One arm is needed to hold a valve panel out from the side of a robot gripper. It starts at a beam made of two steel tubes, one over the other, with flat outer faces: the upper tube spans 20 to 50 mm below the tool face, the lower 90 to 120 mm. The back of the panel stands 307 mm out from these faces, parallel to them. The panel is a 6 mm steel plate with a tongue 90 mm wide, which ends 110 mm below the tool face.

Panel, valves and hoses weigh about 15 kg, and their centre lies about 120 mm above the tool face. Allow for jolts of 5 g in any direction. Hoses will be tied along the arm. It joins a welded, painted steel frame; 200 a year.

Jolts come from every side, so the arm should be equally stiff both ways and stiff in twist: square box tube, 60 x 60 x 3 mm in S235, sawn square to 307 mm and welded at both ends.

The size follows from the beam. Centred 70 mm below the tool face, a 60 mm tube overlaps the upper and lower beam tubes by 10 mm each. A 40 mm tube would just fill the gap between them and touch neither face. On the panel's side it leaves 15 mm of tongue to the left and right, and 10 mm below, for the weld.

Strength is no issue: 15 kg at 5 g on 0.31 m makes 228 N m, and with a section modulus of 11,700 mm³ that is 19.5 MPa along the tube. At the beam it is more, since the side walls end over the gap between the beam tubes. There a jolt along the beam bends the top and bottom walls alone: 2 x 3 x 60² / 6 = 3,600 mm³, or 63 MPa. The load's centre is 0.19 m above the arm's axis, so the same jolt twists the arm with 140 N m, which adds 14 MPa of shear in these two walls. Together that is about 70 MPa, in the walls and in welds of 3 mm throat, against a yield of 235 MPa. The flat top takes the tied hoses without a bracket.

CAD program (CadQuery, mm):

```python
"""Outrigger. z runs along it from the beam's face; the origin is on its axis, 70 mm below the tool face."""

import cadquery as cq

beam_x = 342
beam_w = 50
cross_w = 60
valve_stand_x = 674

wall = 3
length = valve_stand_x - beam_x - beam_w / 2


def square_bar(w, h, radius):
    return (
        cq.Workplane("XY")
        .rect(w, h)
        .extrude(length)
        .edges("|Z")
        .fillet(radius)
    )


def box_tube(w, h, wall):
    return square_bar(w, h, 2 * wall).cut(square_bar(w - 2 * wall, h - 2 * wall, wall))


outrigger = box_tube(cross_w, cross_w, wall)

result = outrigger
```
